Background: a robot's joint drive is a stack of round pieces clamped by long screws. This piece surrounds the motor and must carry its heat to the air. Depths run from its front face.

Requirements:
- Front: a gear ring with a 99.96 mm spigot, 1.5 mm long. Behind it a 99.94 mm bearing plate ends at depth 12.4, with a 1 mm O-ring in its rear rebate that needs a face at 12.5.
- Stator: 100 mm outside, bonded, stack from depth 19.5 to 34.5. Its windings, 95 mm across, stand 6 mm out at each end.
- Rear: a cover with a 100 mm spigot, 1.5 mm long, lands at depth 41.5.
- Six M4 screws pass the full length on a 107 mm circle, from 30°. Two 3 mm dowels at 0° and 180° on that circle enter 3.5 mm from the front.
- Motor reaction: 6.7 N m peak.
- Room: a slotted guard of 114.5 mm bore surrounds it. In one drive of seven, the waist's, a plain aluminium cup of 114.4 mm bore does so instead, up to depth 39.
- 70 pieces a year.

A turned 6061 ring suits this: it conducts heat well, and the bores that align bearings and stator are cut on one axis. The front bore is 100 mm and the stator bore 100.05 mm, which leaves a thin glue line. Between them stands a 7 mm long land of 97.5 mm bore. Its front face backs the O-ring, its rear face sets the stator's depth, and the windings pass inside it.

The bond has little to do: 6.7 N m at a 50 mm radius is 134 N over some 4,700 mm².

The outside is 113.96 mm, which the screw circle demands, but only near the screws. Between them I mill six flutes, 4.5 mm deep, from the rear to 7 mm behind the front face. They bring air within 2.5 mm of the stator bore and leave 2.5 mm beside each screw hole. In the waist's cup they are open only over their last 2.5 mm, so there the heat must leave mainly through the cup. The uncut front keeps a full rim for the clamp load and for the two 3.02 mm dowel holes.

The part in CadQuery (millimetres):

```python
"""Large motor housing. Its front face lies at z = -20, since z = 0 is the front of the whole drive; depths run toward -z."""

import math
import cadquery as cq

CLEAR = 4.5  # M4
LEAD = 0.5  # lead-in chamfer of seats and spigots
SLIP = 0.04  # taken off a spigot that is pushed in by hand
DOWEL_PLAY = 0.02  # a dowel is pressed into one piece, and slides into a hole in the other that is reamed so much over
od, flange, plate, stack, end = 114, 20, 32.5, 39.5, 61.5
seat, motor, rim = 100, 100, 2.5
tie_circle, ties, dowel_angle = 107, 6, 0
GEAR_DOWEL, GEAR_DOWEL_IN = 3, 4  # two take the ring gear's torque; how far they go into the front housing
WALL, WIDTH, SWEEP, START = 2.5, 17, 38, 27  # air ways between a large motor housing's tie screws
BOND = 0.05


def polar(radius, degrees):
    return radius * math.cos(math.radians(degrees)), radius * math.sin(math.radians(degrees))


r, stator = (od - SLIP) / 2, (motor + BOND) / 2
shoulder, face = motor / 2 - rim / 2, -flange

housing = (
    cq.Workplane("XZ")
    .polyline([
        (seat / 2 + LEAD, face), (r, face), (r, -end), (stator + LEAD, -end), (stator, -end + LEAD), (stator, -stack),
        (shoulder, -stack), (shoulder, -plate), (seat / 2, -plate), (seat / 2, face - LEAD),
    ])
    .close()
    .revolve(360, (0, 0, 0), (0, 1, 0))
)

housing = (
    housing.faces(">Z").workplane(origin=(0, 0, 0))
    .polarArray(tie_circle / 2, 180 / ties, 360, ties)
    .hole(CLEAR)
)

dowel_hole = GEAR_DOWEL + DOWEL_PLAY
housing = (
    housing.faces(">Z").workplane(origin=(0, 0, 0))
    .polarArray(tie_circle / 2, dowel_angle, 360, 2)
    .cskHole(dowel_hole, dowel_hole + 2 * 0.3, 90, depth=GEAR_DOWEL_IN + 1)
)

inner, half = motor / 2 + WALL, SWEEP / 2
middle, outer = inner + WIDTH / 2, inner + WIDTH
x, y = polar(middle, half)
dx, dy = polar(WIDTH / 2, half + 90)
flute = (
    cq.Workplane("XY", origin=(0, 0, -end))
    .moveTo(*polar(inner, -half))
    .threePointArc((inner, 0), polar(inner, half))
    .threePointArc((x + dx, y + dy), polar(outer, half))
    .threePointArc((outer, 0), polar(outer, -half))
    .threePointArc((x + dx, -y - dy), polar(inner, -half))
    .close()
    .extrude(end - START)
)
for angle in range(0, 360, 360 // ties):
    housing = housing.cut(flute.rotate((0, 0, 0), (0, 0, 1), angle))

result = housing
```
